A pupil fixes a 32 g solar panel on two plastic seats, without tools or wet glue. This part makes the joint on one seat.

- Seat: a flat ABS face, 40 x 10 mm with 1 mm corners, and a 4.8 mm screw well in its middle. From one end a fork, 8 mm wide, runs on 6 mm, flush with the face.
- Panel: the flat back of a glass-fibre board.
- The two seats may differ a little in height and angle.
- A press on the panel's edge brings 530 N mm along the seat's length.
- It warms in full sun and is used dry.
- 40,000 a year.

Two hard faces that may not be level need something soft between them, so this is a double-sided foam pad, 1 mm thick. The foam gives where the seats differ, and bridges the screw well.

It measures 38 x 9 mm with 1 mm corners, 1 mm and 0.5 mm inside the seat's edges, so a pupil can place it by eye without leaving sticky overhang. The fork hides the edge at its end, so the pad is set 1 mm in from the other end. The length carries the moment: 530 / (9 x 38² / 6) = 0.24 MPa at the ends. Whether warm tape holds that is to be tested.

A steel-rule die cuts it from PE foam tape with acrylic adhesive.

The part in FreeCAD (millimetres):

```python
"""Pad. Foam, adhesive on both faces."""

import FreeCAD as App
import Part
from FreeCAD import Vector

PAD_LEN, PAD_W, PAD_T, PAD_R = 38, 9, 1, 1

pad = Part.makeBox(PAD_LEN, PAD_W, PAD_T, Vector(-PAD_LEN / 2, -PAD_W / 2, 0))
corners = [e for e in pad.Edges if abs(e.BoundBox.ZLength - PAD_T) < 0.01]
pad = pad.makeFillet(PAD_R, corners)

result = pad
Part.show(result)
```
